- Covers the brass cup of an in-wall shower valve where it shows between trim plate and handle. The finish must match brushed-gold trim.
- Heights count from the shoulder on the cup where the piece stands; the shoulder is 45.4 mm across.
- The cup has an M43 x 1 male thread from 2 to 9 mm, is 41.5 mm across above that, and ends at 38 mm. All of it must be hidden.
- The trim's cap screws on an M36 x 1 thread on the same axis, at 39 to 44.5 mm. Leave at least its upper 3 mm clear, and room around it for the cap.
- It passes a 47 mm hole in a plaster guard and a 48 mm hole in the trim plate.
- Load: hand tightening only. Damp bathroom air and cleaning agents.
- 50,000 a year.

The thread inside and the holes outside leave little wall. I take 46 mm outside, which clears the guard's hole by 0.5 mm all round. Over the M43 thread 1.5 mm of wall remains, enough for a part that is only hand tightened.

Above the thread the bore closes to 42 mm. That clears the 41.5 mm cup by 0.25 mm a side and leaves a 2 mm wall. The thread runs 10 mm up from the foot, past the end of the cup's thread, so the foot reaches its shoulder first.

At 41 mm tall it hides the cup's rim by 3 mm and leaves 3.5 mm of the trim thread standing clear.

Brass C360 tube suits this: it turns freely, little metal is cut away, and it takes plating. The outside is brushed and then gold coated. The visible top edge is rounded 0.8 mm, and the foot has a 0.3 mm chamfer.

The part in FreeCAD (millimetres):

```python
"""Sleeve."""

import FreeCAD as App
import Part
from FreeCAD import Vector

BREAK = 0.3
SLEEVE_D, SLEEVE_TOP, SLEEVE_ROUND = 46, 88, 0.8
SLEEVE_Z, SLEEVE_BORE, SLEEVE_THREAD, SLEEVE_THREAD_TOP = 47, 42, 43, 56
SLEEVE_H, SLEEVE_THREAD_L = SLEEVE_TOP - SLEEVE_Z, SLEEVE_THREAD_TOP + 1 - SLEEVE_Z

sleeve = Part.makeCylinder(SLEEVE_D / 2, SLEEVE_H)

bottom = [e for e in sleeve.Edges if e.CenterOfMass.z < 0.01]
sleeve = sleeve.makeChamfer(BREAK, bottom)

top = [e for e in sleeve.Edges if e.CenterOfMass.z > SLEEVE_H - 0.01]
sleeve = sleeve.makeFillet(SLEEVE_ROUND, top)

bore = Part.makeCylinder(SLEEVE_BORE / 2, SLEEVE_H + 2, Vector(0, 0, -1))
thread = Part.makeCylinder(SLEEVE_THREAD / 2, SLEEVE_THREAD_L)
sleeve = sleeve.cut(bore).cut(thread)

result = sleeve
Part.show(result)
```
